- Closes the top of a gear housing at each end of a toy off-road truck, and holds the inner ends of two suspension links.
- Datum: centre of the differential; x across, y toward the truck's middle, z up.
- The lower housing ends at z 0: 23.6 wide, y -30 to 22.7. Pilots for 2.6 mm screws at (±15, 16.2) and (±7.5, -25.8); the second pair also clamps a shock bracket on top.
- Bushes to hold down: two on the x axis, 12 across, 14 mm flanges ending at x ±9.6; one on the y axis, 6 across, flange ending at y 20.7.
- A ring gear 30.9 across turns inside.
- Link pins: 2 mm, along y, at x ±15, z 11. The links' eyes leave 8.4 mm between them and push inward with 45 N.
- In a roll-over a post 18.7 above the datum comes down with 50 N.
- Outdoor grit. 200,000 a year.

The housing splits on the axes of all three bushes, so they drop in and this cover clamps them with half bores of 12 and 6 mm. It is moulded in ABS with a 1.8 mm wall. The hood follows the ring gear at a radius of 16.5 inside, which leaves 1.1 mm round the teeth. Outside it reaches 18.3, so the post lands on a curved roof after 0.4 mm.

The side walls start at x 9.7, just outside the bush flanges, and are 2.1 thick to give the bushes a seat. A 2 mm rim carries the four screws.

The link lugs are 8 mm wide, 0.2 short of the eyes on each side, and have 2.2 mm holes in which the pins turn. Over that width 45 N is only 45 / (8 x 2) = 2.8 MPa, which ABS bears easily. Inside corners are rounded with 0.8 and the lugs' roots with 0.5.

The model, in CadQuery:

```python
"""Axle cover."""

import math
import cadquery as cq

AXLE_Y = 95  # half the wheelbase
INNER_X = 19.5
PIVOT_IN, PIVOT_UP = 4.5, 11  # hinge pins, inward and up from the inner ball centre of a drive shaft, which lies at x = INNER_X
PIVOT_X = INNER_X - PIVOT_IN
WALL = 1.8
CLEAR = 2.9
PIN_FREE = 2.2
CORNER_R, ROOT_R = 0.8, 0.5  # inside corners between walls, half a wall; roots of ribs, bosses and ears
NOSE_Y = 125
HOUSING_X, HOUSING_IN = 11.8, 9.7  # half widths of an axle housing
HOUSING_R, HOUSING_END = 18.3, 22.7  # round the ring gear, and toward the middle
COVER_SCREW, TOWER_SCREW = (15, 16.2), (7.5, -25.8)  # x, and from the axle toward the middle
EAR = 2
SHAFT_BUSH = (3, 6, 4, 9, 1.5)  # bore, outside, length, flange, its thickness
DIFF_BUSH = (8, 12, 3.5, 14, 1)
EYE_R = 2.7
LUG = 4


def lug(z, half):
    """The eye of an inner hinge on the side of an axle housing; z is from the differential's middle."""
    return (
        cq.Workplane("XZ", origin=(0, half, 0))
        .moveTo(HOUSING_IN + 0.8, z - EYE_R)
        .lineTo(PIVOT_X, z - EYE_R)
        .threePointArc((PIVOT_X + EYE_R, z), (PIVOT_X, z + EYE_R))
        .lineTo(HOUSING_IN + 0.8, z + EYE_R)
        .close()
        .extrude(2 * half)
    )


def hood(depth):
    """The housing's outside, or the room in it, with its corners rounded but for those at the rim."""
    r, end = HOUSING_R - depth, HOUSING_END - 2 * (depth > 0)
    half = HOUSING_IN if depth else HOUSING_X
    middle, top = math.radians(122.5), math.radians(65)
    side = (
        cq.Workplane("YZ", origin=(-half, 0, 0))
        .moveTo(-r, 0)
        .threePointArc((r * math.cos(middle), r * math.sin(middle)), (r * math.cos(top), r * math.sin(top)))
        .lineTo(end - 0.2, 10.5 - depth)
        .lineTo(end, 0)
        .close()
        .extrude(2 * half)
    )
    front = (
        cq.Workplane("XZ", origin=(0, 25, 0))
        .polyline([(half, 0), (half - 0.35, 20), (0.35 - half, 20), (-half, 0)])
        .close()
        .extrude(50)
    )
    # all but the rim and the shallow bend between the arc and the roof
    return side.intersect(front).edges("not(<Z or >Z)").fillet(CORNER_R + WALL - depth)


flange = cq.Workplane("XY").box(
    2 * (HOUSING_X - 0.1), NOSE_Y - AXLE_Y - 15, EAR, centered=(True, False, False)
).translate((0, AXLE_Y - NOSE_Y, 0))
ears = cq.Workplane("XY").center(0, COVER_SCREW[1]).slot2D(2 * COVER_SCREW[0] + 6.4, 6.4).extrude(EAR)

# roots of the flange and the ears
cover = (
    hood(0)
    .union(flange)
    .union(ears)
    .edges(cq.selectors.BoxSelector((-12, -19, EAR - 0.05), (12, 17, EAR + 0.05)))
    .fillet(ROOT_R)
)

# hinge eyes and their roots
eye = lug(PIVOT_UP, LUG)
cover = (
    cover.union(eye)
    .union(eye.mirror("YZ"))
    .edges("|Y")
    .edges(cq.selectors.BoxSelector((-12, -1, PIVOT_UP - 3), (12, 1, PIVOT_UP + 3)))
    .fillet(ROOT_R)
)

# room for the gears, and the bush seats
diff_seat = cq.Workplane("YZ", origin=(-HOUSING_X - 1, 0, 0)).circle(DIFF_BUSH[1] / 2).extrude(2 * (HOUSING_X + 1))
shaft_seat = cq.Workplane("XZ", origin=(0, HOUSING_END + 1, 0)).circle(SHAFT_BUSH[1] / 2).extrude(4)
cover = cover.cut(hood(WALL)).cut(diff_seat).cut(shaft_seat)

# hinge pins and screws
pins = (
    cq.Workplane("XZ", origin=(0, 5, 0))
    .pushPoints([(PIVOT_X, PIVOT_UP), (-PIVOT_X, PIVOT_UP)])
    .circle(PIN_FREE / 2)
    .extrude(10)
)
screws = (
    cq.Workplane("XY")
    .pushPoints([(s * x, y) for s in (1, -1) for x, y in (COVER_SCREW, TOWER_SCREW)])
    .circle(CLEAR / 2)
    .extrude(EAR)
)

result = cover.cut(pins).cut(screws)
```
